The top tier of a robot vacuum's dock holds two lift-out water tanks above mains parts. Datum: dock centreline x, bay face y, floor z.

- Tiers below: half width 212, back y 215, front a blunt V from (±212, −10) to a nose near y −30. Screw posts end at z 300: (±197, 32), (±197, 195).
- Tanks, 45 N each full: feet 172 × 109 at z 306, rims 176 × 113 at z 547, centred (±100, 85.5).
- Couplings 8 mm: (−36, 126), (30, 126), (56, 126); drain (0, 134). Leads rise at (0, 114).
- Level sensor 30 × 10 × 4.6, its length along y, 0.8 from the left (−x) tank's inner side, z 319.
- Air purifier: screws (±80, 180), seat z 311; breathes backward.
- Lid, loaded with 50 N, lands at z 559 along the sides and 553 at the nose; at the back the rim stays at 553, clear of the lid.
- Half a litre spilt must not reach the mains.

Spilt water decides the inside. Two beams, 2.2 mm thick, cross the shell before and behind the tanks and rise to z 347. With the side walls they hold about 0.7 litres round the seated tanks, while the drain empties it. Two of the shell's screws pass through this floor; their tightness is to be tested. The leads pass up a chimney of the same height, so the pooled water can't follow them down. Height alone doesn't stop drips from above: through an open 12 mm mouth they would fall in, or run down the leads to the mains parts. So once the leads are through, the mouth is plugged round and between them with silicone sealant, 10 mm deep and flush with the top. It is a neutral-curing one, as the acetic kind corrodes copper. To change a lead, the plug is cut out and renewed.

The tanks stand on ribs at z 306, clear of a wet floor. Fins round each foot start 6.4 mm off and close to 0.4 mm, so a tank lowered carelessly still finds its couplings. A short upright plate carries the level sensor.

The shell is 2.4 mm of ABS V0, since mains parts lie beneath. It follows the tiers below and widens 0.5° upward, which lets one deep core draw out. Its rim is cut to the lid's line, so the lid's load goes straight down the walls.

Two rows of fifteen slots in the back let the purifier breathe; they need a slide.

CAD program (CadQuery, mm):

```python
"""Upper shell."""

import math
import cadquery as cq

WALL, THIN = 2.4, 2.0  # large and small mouldings
DRAFT = 0.5
PLAY = 0.2
BOSS, PILOT, CLEAR, PILOT_DEPTH = 6.2, 2.3, 3.2, 8.6  # for 2.9 x 9.5 thread-forming screws
DOCK_HALF = 212
DOCK_BACK, DOCK_CORNER = 215, 18
UPPER_Z = 300
FLANK_Y, NOSE_Y, NOSE_R = -10, -32, 420  # the V of the front, in plan
RIM_Z, RIM_HIGH = 553, 559  # the upper shell's rim: at nose and hinge, and along the sides
UPPER_POSTS = [(x, y) for x in (-197, 197) for y in (32, 195)]
TANK_X, TANK_W, TANK_Y, TANK_Z = 100, 176, (29, 142), (306, 547)
BEAM_Y, BEAM_Z, FUNNEL_Z = (22.8, 148), 347, 326  # two beams carry the tanks and wall in what is spilt; guides narrow down to the tanks' feet
CLEAN_PORTS, DIRTY_PORTS, DRAIN = [(-36, 126)], [(30, 126), (56, 126)], (0, 134)
PURIFIER_Y, PURIFIER_EARS, TOWER_WAY = 180, 80, (0, 114)
LEVEL_SIZE, LEVEL_GAP = (30, 10, 4.6), 0.8  # the level sensors, and their air gap to a tank

SIDES = (1, -1)  # toward +x, and toward -x


def tan(degrees):
    return math.tan(math.radians(degrees))


def tower_plan(inset, lean):
    """The tower's outline, its walls drawn in by lean."""
    half, nose = DOCK_HALF - inset, NOSE_Y + inset
    slope = (FLANK_Y + 0.9 * inset - nose) / half
    half, nose = half - lean, nose + lean * math.hypot(1, slope)
    flank, back = nose + slope * half, DOCK_BACK - inset - lean
    return (
        cq.Sketch()
        .polygon([(0, nose), (half, flank), (half, back), (-half, back), (-half, flank), (0, nose)])
        .vertices("<Y")
        .fillet(NOSE_R - inset - lean)
        .reset()
        .vertices("<X or >X")
        .fillet(DOCK_CORNER - inset - lean)
        .reset()
    )


def tower(inset, z):
    """The tower from just above its rim down to z, narrowing on the way."""
    top = RIM_HIGH + 1
    return (
        cq.Workplane("XY")
        .placeSketch(
            tower_plan(inset, (top - z) * tan(DRAFT)).moved(cq.Location(cq.Vector(0, 0, z))),
            tower_plan(inset, 0).moved(cq.Location(cq.Vector(0, 0, top))),
        )
        .loft(ruled=True)
    )


def at(z, places):
    return cq.Workplane("XY", origin=(0, 0, z)).pushPoints(places)


UPPER_FLOOR = UPPER_Z + WALL
FIN_HEIGHT = BEAM_Z - UPPER_FLOOR
TANKS = [(s * TANK_X, sum(TANK_Y) / 2) for s in (-1, 1)]  # clean, dirty


def tank_lean(z):
    """How far a tank's wall has drawn in from its rim."""
    return (TANK_Z[1] - z) * tan(DRAFT)


def tank_guide(face, way, long):
    """A fin's profile outside a tank's wall: it leads the foot in from 6.4 off, and leaves it 0.4 of play."""
    edge = lambda z, off: (face + way * (off - tank_lean(z)), z)
    return [
        edge(UPPER_Z + 1, 0.4),
        edge(FUNNEL_Z, 0.4),
        edge(BEAM_Z - 1, 6.4),
        (face + way * (long - 0.4), BEAM_Z - 1),
        (face + way * long, UPPER_Z + 1),
    ]


EMPTY_X = TANK_W / 2 - TANK_X - tank_lean(UPPER_FLOOR) + LEVEL_GAP + LEVEL_SIZE[2]  # the foot of the wall that carries the clean tank's sensor

shell = tower(-1, UPPER_Z).cut(tower(WALL - 1, UPPER_FLOOR))

# What lies above the rim
shell = shell.cut(
    cq.Workplane("YZ")
    .polyline([(-40, RIM_Z - 2), (0, RIM_HIGH), (150, RIM_HIGH), (185, RIM_Z), (230, RIM_Z), (230, 580), (-40, 580)])
    .close()
    .extrude(220, both=True)
)

# The beams end within the side walls
shell = shell.union(
    at(UPPER_FLOOR, [(0, y) for y in BEAM_Y]).rect(2 * (DOCK_HALF - WALL), 2.2).extrude(FIN_HEIGHT, taper=DRAFT)
)
shell = shell.union(
    at(UPPER_FLOOR, [(x, y) for x, _ in TANKS for y in (TANK_Y[0] + 5, TANK_Y[1] - 5)])
    .rect(150, 1.6)
    .extrude(TANK_Z[0] - UPPER_FLOOR, taper=DRAFT)
)  # the tanks stand on these

for y, way in zip(TANK_Y, (-1, 1)):
    fins = (
        at(UPPER_FLOOR, [(x + s * 55, y) for x, _ in TANKS for s in SIDES])
        .rect(2, 30)
        .extrude(FIN_HEIGHT, taper=DRAFT)
    )
    guide = cq.Workplane("YZ").polyline(tank_guide(y, way, 6.2)).close().extrude(200, both=True)
    shell = shell.union(guide.intersect(fins))

for x, way in [(x, way) for x, _ in TANKS for way in SIDES]:
    fin = at(UPPER_FLOOR, [(0, 56)]).rect(420, 2).extrude(FIN_HEIGHT, taper=DRAFT)
    guide = cq.Workplane("XZ").polyline(tank_guide(x + way * TANK_W / 2, way, 13)).close().extrude(-150)
    shell = shell.union(guide.intersect(fin))

shell = shell.union(
    at(UPPER_FLOOR, [(EMPTY_X + THIN / 2, TANKS[0][1])]).rect(THIN, 34).extrude(FUNNEL_Z - UPPER_FLOOR, taper=DRAFT)
)

# Screw bosses and their pilots
ears = [(s * PURIFIER_EARS, PURIFIER_Y) for s in SIDES]
shell = shell.union(at(UPPER_FLOOR - 0.5, ears).circle(BOSS / 2).extrude(PILOT_DEPTH + 0.5, taper=DRAFT))
shell = shell.cut(at(UPPER_FLOOR, ears).circle(PILOT / 2).extrude(PILOT_DEPTH))

shell = shell.cut(at(UPPER_Z, UPPER_POSTS).circle(CLEAR / 2).extrude(WALL))
shell = shell.cut(at(UPPER_Z, CLEAN_PORTS + DIRTY_PORTS + [DRAIN]).circle((8 + PLAY) / 2).extrude(WALL))

# a chimney for the leads, as high as the beams; silicone plugs its mouth round them
shell = shell.union(at(UPPER_FLOOR, [TOWER_WAY]).circle(16.4 / 2).extrude(FIN_HEIGHT, taper=DRAFT))
shell = shell.cut(at(UPPER_Z, [TOWER_WAY]).circle(12.6 / 2).extrude(BEAM_Z - UPPER_Z, taper=DRAFT))


def slot_plan(grow):
    return cq.Sketch().rect(40 + 2 * grow, 4 + 2 * grow).vertices().fillet(1.8 + grow).reset()


# Two rows of slots through the back, widening outward
SLOT_DEPTH = 10
slot = (
    cq.Workplane("XY")
    .placeSketch(
        slot_plan(0),
        slot_plan(SLOT_DEPTH * tan(DRAFT)).moved(cq.Location(cq.Vector(0, 0, SLOT_DEPTH))),
    )
    .loft(ruled=True)
    .val()
)
shell = shell.cut(
    cq.Workplane("ZX", origin=(0, DOCK_BACK - 6, (345 + 410) / 2))
    .rarray(410 - 345, 8, 2, 15)
    .eachpoint(lambda loc: slot.moved(loc), True)
)

result = shell
```
